- Right half of the collar that hides a humanoid robot's neck drives. It goes on after the neck's drives and before the helmet.
- Datum: torso frame, with x to the robot's left, y back and z up from the waist. The halves meet at x 0.
- Stands on the torso's top plate, upper face at z 372, front edge at y −32. There is one M2.5 thread for it, at x −40, y 30.
- Chest and back shells leave an opening round the whole collar: about x ±58.6, y −68.6 to 57.6 at z 390.
- Inside, the neck turns about x 0, y −4 and sweeps a radius of 37 mm above z 416, and its cable 39 mm.
- Outside, the head's 92 mm opening turns on the same axis and nods by 30° about z 485.
- No load but a careless hand.
- Indoors; seen from close by. 50 a year.

The collar has to narrow from the wide opening in the chest to a tube that fits between the turning neck and the head. That is a free form, so it is sintered nylon, painted, with a 2.5 mm wall.

Above z 432 the half is 43 mm wide outside and 40.5 inside, which leaves 3.5 mm to the neck's bracket and about 1.5 mm to its cable. It ends at z 484, just under the nod axis, so the head tilts round its rim. Below, it stands 0.3 mm over the plate, and in front of the plate a skirt reaches down to z 361 and closes the view.

Each half stops 0.3 mm short of the middle, for a seam of 0.6. One screw holds it: a 9 mm boss rises from the plate into the sloping wall, and the driver reaches the screw from above through a sunk well, before the helmet goes on.

The part in FreeCAD (millimetres):

```python
"""Right neck cover."""

import math

import FreeCAD as App
import Part
from FreeCAD import Vector

HEAD_Z = 485
CLEAR = {2.5: 2.9, 3: 3.4, 4: 4.5, 5: 5.5, 6: 6.6, 8: 9}
COUNTERBORE = {2.5: 5.2, 3: 6.2, 4: 8, 5: 9.5, 6: 11}
TOP_Z, DECK = 364, 8  # underside of the top cross plate, and its thickness
WALL, SEAM = 2.5, 0.6
NECK_SKIN = (
    (360, -68, 68, -86, 70, 2.2), (390, -58, 58, -68, 57, 2.2), (412, -47, 47, -54, 44, 2.1), (432, -43, 43, -48, 40, 2),
    (460, -43, 43, -47, 39, 2), (485, -43, 43, -47, 39, 2))
SHELL_SEAT, SHELL_BOSS = 3, 9


def peg(place, diameter, start, end):
    """A cylinder along the z axis of a place."""
    return Part.makeCylinder(diameter / 2, end - start, place + Vector(0, 0, start))


def counterbored(place, size, under, over):
    """A clearance hole for a screw whose head bears on the place."""
    return [peg(place, CLEAR[size], -under, 0), peg(place, COUNTERBORE[size], 0, over)]


def section(z, x0, x1, y0, y1, power):
    """One row of a skin: four corner curves, as full as a superellipse of that power."""
    x, y, edges = (x0 + x1) / 2, (y0 + y1) / 2, []
    full = (2 ** (-1 / power) - 0.707) / 0.23
    handle, corner = 0.39 + 0.61 * full, 0.79 + 0.21 * full
    for across, deep in ((x1 - x, y1 - y), (x0 - x, y1 - y), (x0 - x, y0 - y), (x1 - x, y0 - y)):
        poles = [Vector(x + across * u, y + deep * v, z) for u, v in ((1, 0), (1, handle), (corner, corner), (handle, 1), (0, 1))]
        if across * deep < 0:
            poles.reverse()
        curve = Part.BezierCurve()
        curve.setPoles(poles)
        edges.append(curve.toShape())
    return Part.Wire(edges)


def even(rows, count=20):
    """Rows at even steps, each with its slopes, on curves that pass through the given ones and never overshoot them."""
    steps = [math.hypot(b[0] - a[0], max(abs(v - u) for u, v in zip(a[1:5], b[1:5]))) for a, b in zip(rows, rows[1:])]
    rates = [[(v - u) / h for u, v in zip(a, b)] for a, b, h in zip(rows, rows[1:], steps)]
    slopes = [rates[0], *([2 * p * q / (p + q) if p * q > 0 else 0 for p, q in zip(a, b)] for a, b in zip(rates, rates[1:])), rates[-1]]
    starts = [0]
    for step in steps:
        starts.append(starts[-1] + step)

    def row(s):
        k = max(i for i in range(len(steps)) if starts[i] <= s or not i)
        t, h = (s - starts[k]) / steps[k], steps[k]
        return [(1 + 2 * t) * (1 - t) ** 2 * a + t * (1 - t) ** 2 * h * p + t * t * (3 - 2 * t) * b + t * t * (t - 1) * h * q
                for a, b, p, q in zip(rows[k], rows[k + 1], slopes[k], slopes[k + 1])]

    laid = [row(starts[-1] * i / (count - 1)) for i in range(count)]
    return [(r, [b - a for a, b in zip(laid[max(k - 1, 0)], laid[min(k + 1, count - 1)])]) for k, r in enumerate(laid)]


def skin(rows, depth=0):
    """The smooth solid through a skin's rows, or the one that lies so deep under it. Under a domed end it stops short; it runs past an open one."""
    sections, laid = [], even(rows)
    for k, (row, rate) in enumerate(laid):
        leans = [math.atan2(way * rate[i], rate[0]) for i, way in ((1, -1), (2, 1), (3, -1), (4, 1))]
        weights = [math.tan(lean) ** 2 + 1e-6 for lean in leans]
        rise = depth * sum(w * math.sin(lean) for w, lean in zip(weights, leans)) / sum(weights)
        sides = [row[i] - way * (depth - rise * math.sin(lean)) / math.cos(lean) for (i, way), lean in zip(((1, -1), (2, 1), (3, -1), (4, 1)), leans)]
        if depth and k in (0, len(laid) - 1) and abs(rise) < 0.8 * abs(depth):
            rise = 0.5 if k else -0.5
        sections.append(section(row[0] + rise, *sides, row[5]))
    return Part.makeLoft(sections, True, False, False, 8)


def hollow(rows, wall=WALL):
    return skin(rows).cut(skin(rows, wall))


def make_left_neck_cover():
    deck = TOP_Z + DECK
    corners = [(-100, 361), (-35, 361), (-35, deck + 0.3), (100, deck + 0.3), (100, HEAD_Z - 1), (-100, HEAD_Z - 1)]
    profile = Part.makePolygon([Vector(SEAM / 2, y, z) for y, z in corners + corners[:1]])
    cover = hollow(NECK_SKIN).common(Part.Face(profile).extrude(Vector(99 - SEAM / 2, 0, 0)))

    # Screw boss from the frame out to the wall, counterbored from outside
    place = Vector(40, 30, deck)
    boss = peg(place, SHELL_BOSS, 0, 60).common(skin(NECK_SKIN, 1.2))
    cover = cover.fuse(boss).removeSplitter()
    return cover.cut(counterbored(place + Vector(0, 0, SHELL_SEAT), 2.5, SHELL_SEAT + 1, 60))


result = make_left_neck_cover().mirror(Vector(0, 0, 0), Vector(1, 0, 0))
Part.show(result)
```
